Yearly need: 4,000 shafts for the tether guide of a small winch that runs under lake water. The shaft turns at about 90 rpm and passes up to 20 N·mm from a gear to a worm.

Datum is the middle of the worm, x along the shaft. The worm is brass, 14 mm long, with a plain 4.0 mm bore; it sits between two blocks of the plastic frame, which take its end thrust. The shaft runs in 4.2 mm holes in these blocks and in the frame's cheeks, at x = −26.9 to −24.7 and 25.5 to 27.7. The gear's hub lies from x = −24.5 to −20.1 and has a 4.1 mm bore with a flat 1.56 mm from the axis.

Worm and gear are held in place while the shaft is pushed through both from the +x side. The winch's walls stand 29 mm to either side of the datum.

Since the frame takes the thrust through the worm, the shaft needs no shoulder or groove. It can be a piece of drawn 316 bar, sawn to length, with one end chamfered and one milled flat.

Bar of 5/32 inch measures 3.97 mm. That leaves 0.03 mm in the worm's bore, a good gap for retaining compound, and about 0.2 mm in the frame's holes, so silt doesn't jam it. At 20 N·mm the bar sees under 3 MPa, even at the flat.

It is 55 mm long, from x = −27.1 to 27.9, so it fills both cheeks and stays over 1 mm off the walls.

The flat lies 1.5 mm from the axis and drives the gear. It must start at the shaft's end, because that end is pushed through the gear, and it runs 7.3 mm, just past the hub. The price is that the journal in this cheek has a flat too, which is acceptable at this speed and load.

The end that goes in first has a 0.3 mm chamfer. The worm's bore leaves the bar only 0.015 mm a side, and a saw's burr is thicker than that, so a square sawn end would stop there. The chamfer takes only 0.1 mm of the journal in the cheek. The flat's edges pass through the same bore, so they are deburred.

The part in CadQuery (millimetres):

```python
"""Worm shaft. The brief's x runs along Z here: z = 0 is the flatted end, at x = -27.1."""

import cadquery as cq

WORM_SHAFT_D, WORM_SHAFT_LENGTH, WORM_FLAT, WORM_FLAT_LENGTH = 25.4 * 5 / 32, 55, 1.5, 7.3

shaft = (
    cq.Workplane("XY")
    .circle(WORM_SHAFT_D / 2)
    .extrude(WORM_SHAFT_LENGTH)
    .faces("<Z")
    .edges()
    .chamfer(0.3)  # this end goes through the worm's bore first
)
flat = (
    cq.Workplane("XY")
    .box(3 - WORM_FLAT, 6, WORM_FLAT_LENGTH, centered=(False, True, False))
    .translate((WORM_FLAT, 0, 0))
)
shaft = shaft.cut(flat)  # deburr the flat's edges

result = shaft
```
